Two battery packs lie end to end on a flat tray in the drone, against a wall at the rear. We need a removable block that keeps them from sliding forward.

Datum is the front face of the front pack, at the tray's top. The pack is 115 mm wide and 85 mm high, and rails hold its upper corners down. On the centreline, 10 mm ahead of the pack, a plain 5.5 mm hole goes through the 3 mm tray to an M5 insert fixed beneath it. Together the packs vary by up to 2 mm either way in length. The tray is solid for 37 mm ahead of the pack.

The packs weigh 4.4 kg, so at 4 g they push with about 170 N. The bolt may be tightened to 1 N m only, and is reached from above with a hex key at every battery change. 100 a year.

The block has to take up a length that varies, so its bolt hole is a slot: 9.5 x 5.5 mm, lying fore and aft. Around an M5 bolt that gives a little over 2 mm each way. The crew pushes the block against the pack and tightens.

At 1 N m the bolt clamps with roughly 1 / (0.2 x 0.005) = 1,000 N. With a friction of 0.2 that holds 200 N, slightly more than the 170 N push. If it does slip, the end of the slot meets the bolt.

The body is 20 mm long, 60 mm wide and 12 mm high. It touches the pack low down, which is enough because the rails stop the pack from tipping. I sinter it in PA12, since it is small and needs no tool. Two through pockets of 14 x 18 mm save weight. They leave walls of 3 mm and a solid middle 18 mm wide under the washer.

CAD program (FreeCAD, mm):

```python
"""Battery stop. Set against the packs in its slot.

The origin is at the tray's top on the bolt's axis, 10 mm ahead of the front pack; x runs aft, z up.
"""

import FreeCAD as App
import Part
from FreeCAD import Vector

STOP = (20, 60, 12)  # ahead of the packs


def slab(x, y, length, width, r, z0, z1):
    """An upright prism with round corners."""
    box = Part.makeBox(length, width, z1 - z0, Vector(x - length / 2, y - width / 2, z0))
    upright = [e for e in box.Edges if abs(e.Vertexes[0].Z - e.Vertexes[1].Z) > 0.001]
    return box.makeFillet(r, upright)


def slot(length, width, height):
    """An upright prism with round ends, along x."""
    r = width / 2
    c = length / 2 - r
    outline = Part.Wire([
        Part.LineSegment(Vector(-c, -r, 0), Vector(c, -r, 0)).toShape(),
        Part.Arc(Vector(c, -r, 0), Vector(c + r, 0, 0), Vector(c, r, 0)).toShape(),
        Part.LineSegment(Vector(c, r, 0), Vector(-c, r, 0)).toShape(),
        Part.Arc(Vector(-c, r, 0), Vector(-c - r, 0, 0), Vector(-c, -r, 0)).toShape(),
    ])
    return Part.Face(outline).extrude(Vector(0, 0, height))


stop = slab(0, 0, *STOP[:2], 3, 0, STOP[2])
stop = stop.cut(slot(9.5, 5.5, STOP[2]))
for y in (-18, 18):
    stop = stop.cut(slab(0, y, 14, 18, 2, 0, STOP[2]))

result = stop
Part.show(result)
```
